- Part of the back wall of a 400 V outdoor cabinet (IP33), facing the transformer tank. No press tool of its own; 300 a year.
- Datum: its upright seam with the next wall panel, the base's top and the wall's outer face.
- End wall: its return flange lies behind this wall from 760 mm to the corner at 805 mm.
- Base and roof, at heights 0 and 1,500 mm: M8 threads below and M6 above, 140 and 620 mm along, 26 mm inside, with 24 and 18 mm washers.
- Tank duct: flange 440 × 160 mm with a 22 mm rim, centred 295 mm along and 890 mm up. Eight M6 threads lie 69 mm above and below its centre, at ±69.7 and ±209 mm. A foam seal of the flange's outline, 6 mm thick and squeezed to 4 mm, lies between flange and wall.
- Three 722 A phase bars and a neutral bar pass through, 310 mm wide overall.
- An upright of the switchboard stands at 550 mm.
- Tank and cabinet may be 3 mm out of place.

This wall closes the cabinet, lets the bars in and ties base to roof.

- **Material and process:** 1.5 mm DC01 sheet, laser-cut and folded, then painted. No special tool is needed.
- **Flanges:** 45 mm deep, top and bottom. They stiffen the sheet and hold the washers: at 26 mm in and 3 mm out of place, a 24 mm washer ends at 41 mm.
- **Corner:** the flanges stop at 760 mm, where the end wall's own begin. The flat face runs on by 42 mm to cover the end wall's return.
- **Bar opening:** 396 × 116 mm, the clear inside of the duct's flange. The bars keep 43 mm at each side. All four share one opening, because steel closed round a single phase would heat up.
- **Bolt holes:** 12 mm for M6 and 14 mm for M8, which gives 3 mm of play each way between the two weldments.
- **Weather:** this wall has no louvres, and the foam seal closes its joint with the duct.

The model, in build123d:

```python
"""Wing wall. x = 0 lies 380 mm from the seam, and x runs toward the corner; y points outward from the outer face, and z up from the base's top."""

from build123d import *

LOOSE = {6: 12, 8: 14, 12: 18, 16: 22}  # holes that take up the tolerance between two weldments
SHEET = 1.5
FOLD = 2 * SHEET  # outside radius of a bend
HV_Y = 815
LV_Y = -795
LV_MID_Y = (LV_Y + HV_Y) / 2
WALL_H = 1500
FLANGE = 45
BACK_W = (HV_Y - LV_Y) / 2 - FLANGE  # length of the flanges, from the seam to the end wall's
WING_WALL_Y = LV_MID_Y - BACK_W / 2
BOLT_INSET = 26  # from a wall's face to the bolts in its flanges
BACK_BOLTS = (-240, 240)
TANK_D = 570
TANK_MID_Y = -TANK_D / 2
LV_BUSHING_Z = 890
THROAT_W = 440
THROAT_H = 160
THROAT_RIM = 22
THROAT_BOLTS = [((THROAT_W - THROAT_RIM) * (k / 3 - 0.5), s * (THROAT_H - THROAT_RIM) / 2) for k in range(4) for s in (-1, 1)]
FROM_EDGE = (Align.CENTER, Align.MIN, Align.CENTER)


def bent(points, t, *radii):
    """Section of a strip t thick that lies to the left of the points, bent at inside radius t or at the radii in turn."""
    path = [Vector(p) for p in points]
    lefts = [Vector(0, 0, 1).cross(b - a).normalized() for a, b in zip(path, path[1:])]
    mitres = [lefts[0], *((a + b) / (1 + a.dot(b)) for a, b in zip(lefts, lefts[1:])), lefts[-1]]
    back = [p + m * t for p, m in zip(path, mitres)]
    with BuildSketch() as section:
        Polygon(*path, *back[::-1], align=None)
        for k in range(1, len(path) - 1):
            outside, inside = (path[k], back[k]) if lefts[k - 1].cross(lefts[k]).Z > 0 else (back[k], path[k])
            r = radii[(k - 1) % len(radii)] if radii else t
            fillet(section.vertices().sort_by_distance(inside)[0], r)
            fillet(section.vertices().sort_by_distance(outside)[0], r + t)
    return section.sketch


def circles(d, points, plane=Plane.XY):
    with BuildSketch(plane) as pattern:
        with Locations(*points):
            Circle(d / 2)
    return pattern.sketch


def drill(d, points, plane=Plane.XY, reach=2000):
    """Holes square to the plane, which reach so far to each side of it."""
    extrude(circles(d, points, plane), reach, both=True, mode=Mode.SUBTRACT)


FRONT = Plane.XZ.location


def wall_section(height, t=SHEET):
    return Plane.YZ * bent([(-FLANGE, 0), (0, 0), (0, height), (-FLANGE, height)], t)


def drill_flanges(xs):
    """For the bolts into the base and into the roof."""
    for z, thread in ((0, 8), (WALL_H, 6)):
        drill(LOOSE[thread], [(x, -BOLT_INSET) for x in xs], Plane.XY.offset(z), FOLD)


def back_wall(side):
    """On that side its face runs on to the corner, over the end wall's return."""
    lap = FLANGE - FOLD
    with BuildPart() as part:
        extrude(wall_section(WALL_H), BACK_W / 2, both=True)
        with Locations((side * (BACK_W + lap) / 2, -SHEET, WALL_H / 2)):
            Box(lap, SHEET, WALL_H - 2 * FOLD, align=FROM_EDGE)
        drill_flanges(BACK_BOLTS)
    return part.part


with BuildPart() as part:
    add(back_wall(1))
    mouth = Pos(WING_WALL_Y - TANK_MID_Y, 0, LV_BUSHING_Z) * FRONT  # of the tank duct, which the names call throat
    with Locations(mouth):
        Box(THROAT_W - 2 * THROAT_RIM, THROAT_H - 2 * THROAT_RIM, 2 * FOLD, mode=Mode.SUBTRACT)
    drill(LOOSE[6], THROAT_BOLTS, Plane(mouth), FOLD)

result = part.part
```
